Two hubs sit on the square ends of a slime pump's swing shaft, and each needs a stop that keeps it from sliding off. A hub is 120 mm outside with a 62 mm square hole. The shaft's end has an M20 thread in its centre for a bolt with a 30 mm head. At every stroke, 33 times a minute, the slime pushes along the shaft with 47 kN, and this load passes through both stops. The stop must not stand out past the hub's rim. The machine takes two, so 80 a year.

The push comes in on the hub's face and goes out through one central bolt, so the stop works as a thick washer in bending. A disc of 104 covers the corners of the square hole and stays 8 inside the hub's rim. It bears on about 4,650 mm², which is 10 MPa.

For the thickness I take a cut across the middle. Half the load, 23.5 kN, acts on a lever of about 19 between bolt head and hub, or 0.45 kN m. The section is (104 − 22) × 20² / 6 = 5,467 mm³, so 20 mm gives about 82 MPa. That is modest for S355 under a load that returns with each stroke.

The 22 hole is normal clearance for M20. The disc is laser cut from plate and needs no other shape.

CAD program (CadQuery, mm):

```python
"""Shaft keeper."""

import cadquery as cq

CLEAR = {6: 6.6, 8: 9, 10: 11, 12: 13.5, 16: 17.5, 20: 22, 24: 26}  # ISO 273 medium
SWING_HUB = 120
SHAFT_KEEPER_T = 20


result = (
    cq.Workplane("XY")
    .circle((SWING_HUB - 16) / 2)
    .circle(CLEAR[20] / 2)
    .extrude(SHAFT_KEEPER_T)
)
```
